Each leg of a vibration isolation table is a square steel tube, 156 mm outside with a 3 mm wall and 3 mm inner corner radius, closed on top by a 6 mm cap plate; we need the anchor that takes one cap screw in each corner, 2,400 a year. Measured from the tube's axis and its sawn top end, the M6 screws come down 67 mm out in both directions, and plates that hang under the cap stand on the diagonals with their outer faces 86 mm from the axis, give or take 1 mm. The leg's load of up to 1.94 kN goes straight into the tube's end, so the anchor only answers the screw, tightened to 5 N m or about 4.2 kN.

The anchor has to fill a corner without reaching the hanging plates. A triangle does that: its long edge lies 88 mm from the tube's axis, which leaves 1 mm when a plate stands fully out.

I cut it from 8 mm S235, so that it welds to the tube and gives the M6 thread 8 mm of length. The thread's centre is 8 mm from both walls and 6.75 mm from the long edge.

Two sides lie along the tube's walls for welding. The corner between them is rounded to 4 mm, to clear the tube's 3 mm inner radius. That leaves about 18.5 mm of straight edge a side. With a 3 mm weld throat, 4.2 kN gives 4200/(2 x 18.5 x 3) = 38 MPa.

The two sharp tips are cut square, 3 mm wide, so that they do not burn away in the weld. Laser cutting suits a flat piece, and tapping is the only other machining.

CAD program (build123d, mm):

```python
"""Corner gusset. Takes one screw of the cap plate.
The origin lies on the thread's axis, in the lower face: the tube's axis is at x = y = -67, and its top end at z = 8."""

import math
from build123d import *

LEG = 156
SHEET = 3
FACE = LEG / 2
INSIDE = FACE - SHEET
CORNER_T = 8
CORNER_REACH = 88
CAP_SCREW_AT = 67

foot = CORNER_REACH * math.sqrt(2) - INSIDE
with BuildPart() as gusset:
    with BuildSketch() as outline:
        with Locations((-CAP_SCREW_AT, -CAP_SCREW_AT)):
            Polygon((INSIDE - 3, foot + 3), (INSIDE, foot + 3), (INSIDE, INSIDE), (foot + 3, INSIDE), (foot + 3, INSIDE - 3), align=None)
        fillet(outline.vertices().sort_by_distance((INSIDE, INSIDE, 0))[0], 4)
    extrude(amount=CORNER_T)
    Hole(6 / 2)

result = gusset.part
```
